This panel closes the front of a controller, 70 x 280 mm, and lets its sockets and lamps through. Places are (x, height) from its lower left corner. Left-hand sockets begin at x = 14, given as height, width x length: 177.5, 32 x 17; 156, 16.5 x 17; 127.5, 9 x 25.4; 87, 12.5 x 30.8; 33, 12 x 39. Right-hand ones end at x = 54: 157.5, 7 x 7.5; 124.5, 17 x 32; 82.5 and 32, both 12 x 32. The one at 32 is the 230 V mains inlet. Five 3 mm lamps stand at x = 51.7, heights 147, 167, 174.5, 182 and 189.5. M3 case threads lie at x = 5.5 and 64.5, heights 17 and 264, the right-hand ones in the earthed aluminium chassis; a display's M2.5 screws pass at (65, 243.2) and (5.5, 210), and its ribbon at (22, 234.5). Plug forces go into the boards. 800 are needed yearly.

The sockets stand on two separate boards, so the openings must absorb small errors between them without leaving gaps for fingers or swarf. Each opening is 0.7 mm larger than its socket all round, and each lamp's hole is 3.8 mm.

With so many openings, a laser-cut blank is the natural choice: a moved socket changes only the cutting file. The panel is flat DC01 steel, 1.21 mm thick, painted after cutting. No bends are needed, because the case behind supports its edges. The narrowest strips, about 3.1 mm, lie between the two network sockets and beside the lamps. They carry no plug force.

With paint under every screw head, the panel would have no sure earth, and a loose mains wire could make the steel live. So a ring 7 mm across is masked from the paint on the front, around the screw hole at (64.5, 17). That screw gets a toothed washer, 6 mm across, under its head, which bites into the bare steel; a little grease keeps rust off the ring. The chassis's designer is asked to keep this screw's M3 thread free of anodising, by tapping it afterwards.

Six 3.4 mm holes take the screws: four for the panel itself and two that pass through for the display. The display's ribbon has a slot of 8 x 20 mm with 2 mm corners. The panel's outer corners are rounded 1 mm.

CAD program (CadQuery, mm):

```python
"""Front panel."""

import cadquery as cq

CLEAR = {2: 2.2, 2.5: 2.9, 3: 3.4, 4: 4.5}
LEAD = 0.5  # corner radius of the socket openings
WIDTH = 70
HEIGHT = 280
SHEET = 1.21
EDGE = 5.5  # from a side to the screws
RIB_X = 61.6
PANEL_SCREW_HEIGHTS = (17, 264)
BOARD_T = 1.6
SHORT_POST = 6
LONG_POST = 40
POWER_X = RIB_X - SHORT_POST - BOARD_T  # the faces that carry the parts
CONTROL_X = POWER_X - LONG_POST
DUAL_JACK, JACK = (177.5, 32, 17, 26, 0.5), (156, 16.5, 17, 22, 0.5)  # RJ45, IEC 60603-7
SUPPLY_HEADER = (127.5, 9, 25.4, 12, 0)  # pitch 5.08
DSUB = (87, 12.5, 30.8, 13, 0.5)  # DE-9, IEC 60807-3
TOOL_SOCKET = (33, 12, 39, 13, 0.5)  # mini D ribbon, 26 ways
IO_SOCKET = (124.5, 17, 32, 14, 4)
MOTOR_SOCKET, MAINS_SOCKET = ((height, 12, 32, 16, 8) for height in (82.5, 32))
RUN_SWITCH = (157.5, 7, 7.5, 9, 0)
LAMP_HEIGHTS, LAMP_D, LAMP_OFF = (147, 167, 174.5, 182, 189.5), 3, 2.3
WINDOW_GAP = 0.7
DISPLAY_H = 83
DISPLAY_AT = (WIDTH / 2, HEIGHT - DISPLAY_H / 2)
DISPLAY_SCREWS = [(30, 4.7), (EDGE - WIDTH / 2, -28.5)]
RIBBON_SLOT, RIBBON_AT = (8, 20), (-13, -4)
DISPLAY_LINK_X, DISPLAY_LINK_Z = DISPLAY_AT[0] + RIBBON_AT[0], DISPLAY_AT[1] + RIBBON_AT[1]
PANEL_SCREWS = [(x, z) for x in (EDGE, WIDTH - EDGE) for z in PANEL_SCREW_HEIGHTS]  # the one at (64.5, 17) earths the panel: on the front, a ring 7 across stays free of paint
DISPLAY_MOUNTS = [(DISPLAY_AT[0] + x, DISPLAY_AT[1] + y) for x, y in DISPLAY_SCREWS]
LEFT_SOCKETS, RIGHT_SOCKETS = (DUAL_JACK, JACK, SUPPLY_HEADER, DSUB, TOOL_SOCKET), (IO_SOCKET, MOTOR_SOCKET, MAINS_SOCKET, RUN_SWITCH)


def window(x, z, width, height, radius):
    return cq.Workplane("XY").center(x, z).rect(width, height).extrude(SHEET).edges("|Z").fillet(radius)


panel = cq.Workplane("XY").box(WIDTH, HEIGHT, SHEET, centered=False).edges("|Z").fillet(1)

for sockets, x, side in ((LEFT_SOCKETS, CONTROL_X, 1), (RIGHT_SOCKETS, POWER_X, -1)):
    for height, across, along, *_ in sockets:
        panel = panel.cut(
            window(x + side * across / 2, height, across + 2 * WINDOW_GAP, along + 2 * WINDOW_GAP, LEAD)
        )

panel = panel.cut(window(DISPLAY_LINK_X, DISPLAY_LINK_Z, *RIBBON_SLOT, 2))

panel = (
    panel.faces(">Z")
    .workplane(origin=(0, 0, SHEET))
    .pushPoints([(POWER_X - LAMP_OFF, z) for z in LAMP_HEIGHTS])
    .hole(LAMP_D + 2 * 0.4)
    .pushPoints(PANEL_SCREWS + DISPLAY_MOUNTS)
    .hole(CLEAR[3])
)

result = panel
```
